- A wheel bracket hangs under the thin floor of a small robot. This part lies between the two and spreads the bracket's load into the floor.
- Datum: x outward from the robot's middle, y from the wheel's axle, in mm.
- Above: a flat aluminium floor, 1.5 thick, flat out to x = 70.
- Below: the bracket's flange, flat from x = 53.8 to 62 and 38 wide, centred on y = 0.
- Two M3 screws pass through all three at x = 57.5, y = ±12.7.
- Worst load: a sideways knock of 5 N on the tyre, toward the robot's middle, at floor level 57 below. It turns the flange's inner edge upward.
- Inward, the space under the floor is free to x = 10.
- Needed: 1,000 a year, for indoor use.

The knock gives 5 N x 57 mm = 285 N mm. The flange begins only 3.7 mm inside the screws, so alone it would press the floor with 285 / 3.7 = 77 N along its inner edge.

A plate that reaches inward to x = 29 has a lever of 28.5 mm, and its far edge presses with 10 N. Outward it ends with the flange at x = 62, and it has the flange's width, so it measures 33 x 38 mm.

It is 1.52 mm 5052-H32, cut by laser and anodised, with no bends. It bends most at the flange's inner edge, with 10 N x 24.8 mm over 38 mm of width, which is 17 MPa. The screw holes are 3.4 mm. The corners are rounded to 2 mm.

CAD program (build123d, mm):

```python
"""Bracket doubler. Spreads the bracket's load into the case floor."""

from build123d import *

PITCH = 12.7
SHEET = 1.52
EDGE_R = 1
M3_HOLE = 3.4
FACE_X = 50
BRACKET_W = 38
BRACKET_REACH = 12
BOLT_X = 57.5
DOUBLER_IN = 29


def doubler_outline():
    with BuildSketch(mode=Mode.PRIVATE) as outline:
        with Locations((DOUBLER_IN, 0)):
            RectangleRounded(FACE_X + BRACKET_REACH - DOUBLER_IN, BRACKET_W, 2 * EDGE_R, align=(Align.MIN, Align.CENTER))
        with Locations((BOLT_X, -PITCH), (BOLT_X, PITCH)):
            Circle(M3_HOLE / 2, mode=Mode.SUBTRACT)
    return outline.sketch


outline = doubler_outline()
with BuildPart() as doubler:
    extrude(outline, amount=SHEET)

result = doubler.part
```
